- Adds mass to the counterweight of a gun lift. Two are stacked on a carrier plate, and together must bring 13 to 14 kg.
- Datum: centre of the carrier's face.
- Four M10 bolts pass through into the carrier, 62 mm to each side and 45 mm above and below.
- Rubber buffers stop the stack at both ends of travel. They meet its upper and lower edges, which must lie 105 mm from the datum.
- A limit switch with 5 mm range senses the front plate's face, so it must be magnetic metal.
- Room: 250 mm wide; 45 mm deep for the two together.
- It moves at 1 m/s in a dusty column.
- 400 a year.

Height is settled by the buffers at 210 mm, so width and thickness have to make up the mass. Steel 210 mm wide and 20 mm thick gives 210 x 210 x 20 mm x 7.85 g/cm³ = 6.9 kg, or 13.8 kg for two. They fill 40 of the 45 mm allowed, and leave 20 mm free at each side.

Plain S235 plate is dense and cheap, and the inductive switch sees it. Cast iron would need a pattern, and a thicker plate for the same mass.

A laser cuts the square with 8 mm corners, which are kinder to hands when the plates are stacked. The four holes are 11 mm clearance holes, since the threads are in the carrier. The shape is symmetrical, so a plate can't be fitted the wrong way round.

The model, in CadQuery:

```python
"""Weight plate."""

import cadquery as cq

WEIGHT_T = 20
WEIGHT_WIDTH = 210
WEIGHT_HEIGHT = 210
WEIGHT_BOLTS = [(y, z) for y in (-62, 62) for z in (-45, 45)]
CLEARANCE = {3: 3.4, 4: 4.5, 5: 5.5, 6: 6.6, 8: 9, 10: 11, 12: 13.5}


def weight_slab(hole):
    return (
        cq.Workplane("XY")
        .rect(WEIGHT_WIDTH, WEIGHT_HEIGHT)
        .extrude(WEIGHT_T)
        .edges("|Z")
        .fillet(8)
        .faces(">Z")
        .workplane(origin=(0, 0, WEIGHT_T))
        .pushPoints(WEIGHT_BOLTS)
        .hole(hole)
    )


result = weight_slab(CLEARANCE[10])
```
